Water leaves a pool skimmer's debris basket through four windows in its back wall, and a filter over them must hold particles down to 0.3 mm. The windows are 46 mm wide and 32 mm high in one row at a 53 mm pitch, in a flat polypropylene wall. Measured from the row's centre, the flat reaches 110 mm to each side and 22 mm down. The filter lies on the inside, where wet leaves press on it and owners rinse and scrape it. It is always in chlorinated water. One goes in each basket, 20,000 a year.

One panel over all four windows is quicker to place than four patches, and the 7 mm bars between the windows give it extra lines to hold on to.

I choose woven polypropylene with 0.2 mm openings, 0.3 mm thick. It stops the 0.3 mm particles. It is also the same plastic as the basket, so it can be heat-sealed to the wall, with no glue to fail in pool water.

The row of windows measures 205 x 32 mm. With a 4 mm lap all round for the seal, the panel is 213 x 40 mm and stays on the flat of the wall. Its corners have a 4 mm radius, since a sharp corner is where scraping would start to lift it. A flat outline like this is die cut from the roll in one stroke.

CAD program (FreeCAD, mm):

```python
"""Back mesh."""

import FreeCAD as App
import Part
from FreeCAD import Vector

WINDOW, WINDOW_PITCH, WINDOW_Z, MESH_T, MESH_LAP = 46, 53, (21, 53), 0.3, 4


def mesh_size(columns, rows=0):
    """A mesh panel over so many windows of the floor, or of a wall if no rows are given."""
    span = lambda count: (count - 1) * WINDOW_PITCH + WINDOW + 2 * MESH_LAP
    return span(columns), span(rows) if rows else WINDOW_Z[1] - WINDOW_Z[0] + 2 * MESH_LAP


columns = 4
rows = 0

# woven polypropylene with openings of 0.2 mm, heat-sealed to the basket
length, width = mesh_size(columns, rows)
mesh = Part.makeBox(length, width, MESH_T, Vector(-length / 2, -width / 2, 0))
corners = [e for e in mesh.Edges if e.BoundBox.ZLength > MESH_T / 2]
mesh = mesh.makeFillet(MESH_LAP, corners)

result = mesh
Part.show(result)
```
